An open-sided utility vehicle needs a guard beside each seat, to keep the occupant's hips inside on a side slope. Two a vehicle, 8,000 a year.

Coordinates in mm: x rearward from the front axle, z up from the ground.
- It is carried only by the cage post behind the seat, a steel tube 50.8 across. The post's axis passes through x 1,507, z 852 and x 1,536, z 1,190, in the vertical plane 595 from the centreline.
- The seat's outer edge is 515 from the centreline; its cushion starts at x 1,075 and is about 945 high.
- People climb in ahead of x 950, which stays clear.
- The post's foot plate reaches up to z 822.
- An occupant thrown sideways pushes with 1 kN at the guard's front end.
- Outdoors, gripped by hand.

One bent tube makes a closed loop with the post. It leaves the post at z 1,190, slopes forward and down to z 1,095, drops at x 1,020 and returns to the post at z 852. The top bar is thus well above the cushion, and the front bar stands just ahead of the seat.

Because the loop meets the post twice, two tubes share the sideways push. Each sees 500 N at a lever of about 490 mm, or 245 N·m. For 38 × 2.5 mm tube that is 105 MPa, easy for S355 steel.

Both bends have a 100 mm radius, so one set of bending tools serves. They leave about 60 mm of straight tube between them for the clamp, and no corner to catch clothing. The ends are coped to the post's 50.8 mm diameter, so the weld runs all round without gaps. The loop is flat, so one part fits either side. Powder coat finishes it together with the post.

CAD program (OpenSCAD, mm):

```openscad
// Hip rail. x and z as on the vehicle; y 0 is the post's plane, 595 from the centreline.

$fn = 96;

CAGE = [50.8, 3];
HIP = [38, 2.5];
DECK_Z = 810;
CAGE_REAR = 1545;
FOOT_T = 12;
POST_LEAN = 5;
POST_KNEE = 1290;

function post_x(z) = CAGE_REAR - (POST_KNEE - z) * tan(POST_LEAN);

POST_PATH = [[post_x(DECK_Z + FOOT_T + 2.3), 0, DECK_Z + FOOT_T + 2.3], [CAGE_REAR, 0, POST_KNEE]];
HIP_PATH = [[post_x(1190) - 6, 0, 1190], [1020, 0, 1095], [1020, 0, 852], [post_x(852) - 6, 0, 852]];
HIP_BEND = 100;
BEND_STEPS = 48;

// Angle of the upper arm above the horizontal
HIP_RISE = atan2(HIP_PATH[0].z - HIP_PATH[1].z, HIP_PATH[0].x - HIP_PATH[1].x);

// Direction in the xz plane, away from the centre of a bend
function out(a) = [cos(a), 0, sin(a)];

// Sections along the rail: [centre of bend, angle about it]
upper_bend = HIP_PATH[1] + [HIP_BEND, 0, -HIP_BEND * tan((90 - HIP_RISE) / 2)];
lower_bend = HIP_PATH[2] + [HIP_BEND, 0, HIP_BEND];
sections = concat(
    [[HIP_PATH[0] - HIP_BEND * out(90 + HIP_RISE), 90 + HIP_RISE]],
    [for (i = [0:BEND_STEPS]) [upper_bend, 90 + HIP_RISE + (90 - HIP_RISE) * i / BEND_STEPS]],
    [for (i = [0:BEND_STEPS]) [lower_bend, 180 + 90 * i / BEND_STEPS]],
    [[HIP_PATH[3] - HIP_BEND * out(270), 270]]
);

// Stands the children at a with their z axis towards b, both in the xz plane.
module aim(a, b) {
    translate(a)
        rotate([0, atan2(b.x - a.x, b.z - a.z), 0])
            children();
}

// Solid round bar along the path of the rail
module bar(r) {
    n = $fn;
    last = len(sections) - 1;
    points = [
        for (s = sections, j = [0:n - 1])
            let (t = 360 * j / n)
                s[0] + (HIP_BEND + r * cos(t)) * out(s[1]) + [0, r * sin(t), 0]
    ];
    sides = [
        for (i = [0:last - 1], j = [0:n - 1])
            let (k = (j + 1) % n)
                [i * n + j, (i + 1) * n + j, (i + 1) * n + k, i * n + k]
    ];
    ends = [
        [for (j = [0:n - 1]) j],
        [for (j = [n - 1:-1:0]) last * n + j]
    ];
    polyhedron(points, concat(sides, ends), convexity = 6);
}

module post() {
    aim(POST_PATH[0], POST_PATH[1])
        cylinder(d = CAGE[0], h = 450);
}

difference() {
    bar(HIP[0] / 2);
    bar(HIP[0] / 2 - HIP[1]);
    post();
}
```
